Four floor anchors keep an indoor switchboard section in place, and each needs a plate with a 19 mm hole, joined to the channel under the cabinet's side; that makes 4000 plates a year. From the cabinet's outer side face, the channel's 3 mm thick foot lies on the floor and ends 38.1 mm in, while its top overhangs to 63.5 mm, and the installer must get a drill and a socket straight down past that edge. The plates sit 280 mm apart along the foot; an operator's pull of 150 N at 2.0 m height, with the cabinet's own weight ignored, lifts two of them with at most 150 x 2.0 / (2 x 0.28) = 0.54 kN each.

Access decides where the hole goes. At 82 mm from the outer face its centre is 18.5 mm clear of the overhanging top, which leaves room for a socket up to 37 mm across.

That puts the anchor 43.9 mm from the weld, so 0.54 kN bends the joint with 24 N·m. The plate is therefore widest there: 152.4 mm, tapering to 44 mm at the free end, where the moment has gone. In the 6 mm plate the root sees 24,000 / 914 mm³ = 26 MPa. The 3 mm foot is weaker: at its bend, 79 mm from the anchor, the same length sees up to 540 x 79 / 229 mm³ = 186 MPa, still under the 235 MPa yield of S235. A short weld would load the thin foot more.

The plate is flat, so laser cutting finishes its shape, hole included. The two free corners have a 10 mm radius. It is tumbled to take off the sharp edges, welded on, and powder coated together with the channel.

CAD program (FreeCAD, mm):

```python
"""Anchor plate. Welded along a side base's foot, it reaches in to where a drill and a socket get at the floor anchor."""

import FreeCAD as App
import Part
from FreeCAD import Vector

PITCH = 38.1
BASE_FOOT = PITCH
ANCHOR_D = 19
ANCHOR_X = 82
ANCHOR_EDGE = 22
LIFTING_T = 6

tip = ANCHOR_X + ANCHOR_EDGE
outline = Part.makePolygon([
    Vector(BASE_FOOT, -2 * PITCH, 0),
    Vector(tip, -ANCHOR_EDGE, 0),
    Vector(tip, ANCHOR_EDGE, 0),
    Vector(BASE_FOOT, 2 * PITCH, 0),
    Vector(BASE_FOOT, -2 * PITCH, 0),
])
part = Part.Face(outline).extrude(Vector(0, 0, LIFTING_T))

# The two upright edges at the tip
corners = [
    e for e in part.Edges
    if abs(e.CenterOfMass.x - tip) < 0.01 and abs(e.CenterOfMass.z - LIFTING_T / 2) < 0.01
]
part = part.makeFillet(10, corners)

hole = Part.makeCylinder(ANCHOR_D / 2, 2 * LIFTING_T, Vector(ANCHOR_X, 0, -LIFTING_T / 2))
result = part.cut(hole)
Part.show(result)
```
